Twenty robots a year need a platform at chest height that joins two masts to both shoulder drives and the neck.

Datum: the point under the shoulder axis on the midplane; x points back. The axis lies 73 mm above the platform's top.

- Masts from below, 30 × 30: centres at x = -83, y = ±55, M8. Each has a corner bracket under the platform, M6 at x = -50.
- Shoulder blocks on top: M5 at x = ±44, y = ±74, driven from below.
- Torso shell on top: M4 at x = 0, y = ±92, from below.
- A small catch bracket underneath: M4 at x = 42, y = ±8.
- Two cable bundles, 11 mm thick, rise at x = -64, y = ±28. The shoulder motors' leads, 4 mm thick, pass outside the platform at x = -23, y = 95 and at x = 23, y = -95.
- Loads together: 72 N down at the datum, 9 N m about the axis from each shoulder, and a 72 N push along x at the axis.

All the interfaces lie in one plane, so a flat laser-cut plate does it, in 6061-T6. Six millimetres gives the M6 bracket screws six turns of thread, and no nuts are needed.

The main rectangle is 154 × 164 mm. Only the torso's screws lie outside it, so two 16 mm wide ears reach out to them instead of a wider plate. One window, 104 × 72 mm with 10 mm corners, passes both bundles; behind them it makes the plate lighter.

The weakest line runs through the bracket threads beside the window, where 80 mm of width is left: 80 × 6² / 6 = 480 mm³. The weight at 50 mm gives 3.6 N m, the drives 18 and the push about 5.5. Together that is 27 N m, or 56 MPa, about a fifth of the yield strength.

The model, in build123d:

```python
"""Shoulder beam. Its underside lies on z = 0, and the brief's datum is at x = AXIS_X."""

import math
from build123d import *

UP = (Align.CENTER, Align.CENTER, Align.MIN)
CUT = Mode.SUBTRACT
SIDES = (-1, 1)  # left, right
CLEAR = {3: 3.4, 4: 4.5, 5: 5.5, 6: 6.6, 8: 9}  # clearance hole of a screw
WAIST_Z = 725
AXIS_X = 38
CHEST_LUGS = [(AXIS_X, s * 92) for s in SIDES]  # screwed to the beam from below, through the back panel's opening
BASE_Z = 70
BASE_T = 5
FLOOR_Z = BASE_Z + BASE_T
DECK_Z, DECK_T = 196, 6
MAST, MAST_Y, LOWER_MAST_X, UPPER_MAST_X = 30, 55, -85, -45  # profile 30 x 30, slot 8
BRACKET_HOLE = 18
WAIST_T = 6
WAIST_TOP = WAIST_Z + WAIST_T / 2
WINDOW_CORNER = 10
BEAM_Z, BEAM_T, BEAM_X, BEAM_W, BEAM_WINDOW, BEAM_EAR = 1046, 6, (-62, 92), 164, (14, 104, 72), 16
CATCH_SCREWS = [(80, -8), (80, 8)]
BLOCK_Z = 60
BLOCK_FEET = 88
BLOCK_FEET_Z = 14


def rod(d, z0, z1, mode=Mode.ADD):
    """A cylinder from z0 to z1 at each of the current places."""
    with Locations((0, 0, min(z0, z1))):
        Cylinder(d / 2, abs(z1 - z0), align=UP, mode=mode)


def grid(x, y, at=(0, 0)):
    return [(at[0] + a * x / 2, at[1] + b * y / 2) for a in SIDES for b in SIDES]


def plate(outline, thickness, holes, taps):
    """A flat plate with clearance holes and tapped holes, each listed by screw size."""
    with BuildPart() as part:
        extrude(outline, amount=thickness, dir=(0, 0, 1))
        for d, points in [*((CLEAR[size], points) for size, points in holes.items()), *taps.items()]:
            with Locations(*points):
                rod(d, 0, thickness, CUT)
    return part.part


LOWER_MASTS, UPPER_MASTS = ([(x, s * MAST_Y) for s in SIDES] for x in (LOWER_MAST_X, UPPER_MAST_X))
BRACKETS = {"base": [Pos(x - MAST / 2, y, FLOOR_Z) * Rot(0, 0, 180) for x, y in LOWER_MASTS],
            "deck": [Pos(LOWER_MAST_X, s * (MAST_Y + MAST / 2), DECK_Z + DECK_T) * Rot(0, 0, 90 * s) for s in SIDES],
            "waist": [Pos(x + MAST / 2, y, WAIST_TOP) for x, y in UPPER_MASTS],
            "beam": [Pos(x + MAST / 2, y, BEAM_Z) * Rot(180, 0, 0) for x, y in UPPER_MASTS]}


def plan(places):
    return [(round(at.position.X, 3), round(at.position.Y, 3)) for at in places]


def bracket_holes(level):
    return plan(at * Pos(BRACKET_HOLE, 0, 0) for at in BRACKETS[level])


BLOCK_SCREWS = grid(BLOCK_FEET, 2 * (BLOCK_Z + BLOCK_FEET_Z), (AXIS_X, 0))
BEAM_HOLES, BEAM_TAPS = {4: CHEST_LUGS, 5: BLOCK_SCREWS, 8: UPPER_MASTS}, {4: CATCH_SCREWS, 6: bracket_holes("beam")}

with BuildSketch() as outline:
    with Locations((sum(BEAM_X) / 2, 0)):
        RectangleRounded(BEAM_X[1] - BEAM_X[0], BEAM_W, 6)
    with Locations((AXIS_X, 0)):
        SlotCenterToCenter(math.dist(*CHEST_LUGS), BEAM_EAR, rotation=90)
    fillet([v for v in outline.vertices() if abs(v.X - AXIS_X) < BEAM_EAR and abs(v.Y) < BEAM_W / 2 + 1], 4)
    with Locations((BEAM_WINDOW[0], 0)):
        RectangleRounded(*BEAM_WINDOW[1:], WINDOW_CORNER, mode=CUT)

result = plate(outline.sketch, BEAM_T, BEAM_HOLES, BEAM_TAPS)
```
